- Joins a demolition cutter's frame to the slewing ring above it.
- Datum: slew axis and the frame's top edge; heights upward.
- Frame: two upright plates, 17 thick, 72 apart, 326 long in x, welded below.
- Ring's inner race: its foot at 16 mm, 340 across, with a recess 300.1 wide and 3.5 deep, and sixteen M10 threads on a 320 circle, none over the plates.
- Bolt heads of the outer race pass at radius 181 and beyond.
- A pinion's end bolt, with a 22 mm washer, travels round at radius 117. Its head reaches down to 17 mm.
- An oil body, 108 x 68, hangs through the middle, floats 1 mm each way, and is held by two M6 shoulder screws at (0, ±45).
- The ball race is greased from below.
- Tilt of 27 kN·m; rubble strikes the underside. One per cutter, 150 cutters a year.

Rubble hits the underside, so I cut the flange from 450 HB wear plate, 19 mm thick. The ring's seat is cut after welding to the frame, because a ring bolted to a warped face binds.

The radius of 172 mm just covers the frame plates' corners, at 171.4 mm, and clears the outer race's bolt heads by 9 mm. The seat is turned down to 16 mm between 300 and 340 mm across. The middle stays at 19 mm and forms a spigot 3 mm high in the race's recess.

That middle would foul the pinion's bolt by 2 mm, so a trough 26 mm wide runs round at radius 117, with its floor at 14 mm. It leaves 3 mm under the head and 7 mm beside it.

The window is 111 x 71 mm, 1.5 mm clear of the oil body all round. The bolt holes skip the frame plates, and an M10 x 1 hole takes the race's grease nipple.

CAD program (build123d, mm):

```python
"""Lower flange."""

import math
from collections import namedtuple
from build123d import *

T_BASE = 19.05
Bore = namedtuple("Bore", "at along d depth tap tap_depth pitch", defaults=(0, 0, 0))
UP, DOWN = (0, 0, 1), (0, 0, -1)


def around(radius, count, first=0):
    return [(radius * math.cos(math.radians(first + 360 * k / count)), radius * math.sin(math.radians(first + 360 * k / count))) for k in range(count)]


def tapped(points, z, size, through=0, depth=0):
    """Metric coarse holes that go down from z, through a plate or blind."""
    pitch, drill = {5: (0.8, 4.2), 6: (1, 5), 8: (1.25, 6.8), 10: (1.5, 8.5), 12: (1.75, 10.2)}[size]
    return [Bore((x, y, z), DOWN, drill, (through or depth) + 3 * pitch, size, through or depth, pitch) for x, y in points]


def nipple_hole(at, along, depth):
    return Bore(at, along, 9, depth, 10, 8, 1)  # M10 x 1 for a DIN 71412 grease nipple


RIM_T = 9.5
SEAT_T = 16
RING_D = 400
NECK_D = 340
RACE_PILOT = (300, 3.5)
INNER_BOLTS = [p for p in around(160, 18, 10) if abs(p[1]) > 50] + around(160, 2)  # one bolt a side stands between the frame plates
MODULE = 3
RING_TEETH = 96
PINION_TEETH = 18
MOTOR_Y = MODULE * (RING_TEETH - PINION_TEETH) / 2
BODY = (108, 68, 70)
BODY_FLOAT = 1
BODY_BOLTS = around(45, 2, 90)
RACE_NIPPLE = (-36, -154)
LOWER_FLANGE_R, TROUGH = 172, (26, 14)  # the pinion's bolt runs round in a trough: width, floor
LOWER_FLANGE_HOLES = tapped(BODY_BOLTS, T_BASE, 6, T_BASE) + [nipple_hole((*RACE_NIPPLE, 0), UP, T_BASE + 1)]


def rounded(corners):
    """The polygon through corners (x, y), each rounded by its third number if it has one."""
    points, ends = [Vector(c[0], c[1]) for c in corners], []
    with BuildSketch() as sketch:
        with BuildLine():
            for k, p in enumerate(points):
                r = corners[k][2] if len(corners[k]) > 2 else 0
                a, b = (points[k - 1] - p).normalized(), (points[(k + 1) % len(points)] - p).normalized()
                half = math.acos(a.dot(b)) / 2
                ends.append((p + a * r / math.tan(half), p + b * r / math.tan(half)))
                if r:
                    ThreePointArc(ends[-1][0], p + (a + b).normalized() * (r / math.sin(half) - r), ends[-1][1])
            for k in range(len(points)):
                Line(ends[k - 1][1], ends[k][0])
        make_face()
    return sketch.sketch


def section(outside, inside=None):
    """Half the section of a turned piece along Z."""
    inside = inside or [(0, outside[0][1]), (0, outside[-1][1])]
    return Plane.XZ * rounded([(d / 2, z) for d, z in outside + inside[::-1]])


def band(d0, d1, z, width):
    """Half the section of a groove or a plain ring."""
    return section([(max(d0, d1), z), (max(d0, d1), z + width)], [(min(d0, d1), z), (min(d0, d1), z + width)])


def bores(holes):
    """What drills and taps take away."""
    out = []
    for h in holes:
        thread = [(h.tap, 0), (h.tap, h.tap_depth), (h.d, h.tap_depth)] if h.tap else [(h.d, 0)]
        with BuildPart() as hole:
            revolve(Plane.XZ * rounded([(d / 2, z) for d, z in [(0, 0), *thread, (h.d, h.depth), (0, h.depth + 0.3 * h.d)]]), Axis.Z)
        out.append(Plane(h.at, z_dir=h.along) * hole.part)
    return out


def spigot(d, foot, top):
    """The outline of a race's spigot, with a lead-in at its free end."""
    return [(d, foot), (d, top - math.copysign(1, top - foot)), (d - 2, top)]


def lower_flange_blank():
    with BuildSketch() as blank:
        Circle(LOWER_FLANGE_R)
        Rectangle(BODY[0] + 3 * BODY_FLOAT, BODY[1] + 3 * BODY_FLOAT, mode=Mode.SUBTRACT)
    return blank.sketch


with BuildPart() as flange:
    extrude(lower_flange_blank(), T_BASE, dir=UP)
    revolve(section([(RING_D, RIM_T), (RING_D, T_BASE)], [(NECK_D, RIM_T), (NECK_D, SEAT_T), *spigot(RACE_PILOT[0], SEAT_T, T_BASE)]), Axis.Z, mode=Mode.SUBTRACT)
    revolve(band(2 * MOTOR_Y - TROUGH[0], 2 * MOTOR_Y + TROUGH[0], TROUGH[1], T_BASE), Axis.Z, mode=Mode.SUBTRACT)
    with Locations(*[(*p, SEAT_T) for p in INNER_BOLTS]):
        Hole(5.5)
    add(bores(LOWER_FLANGE_HOLES), mode=Mode.SUBTRACT)

result = flange.part
```
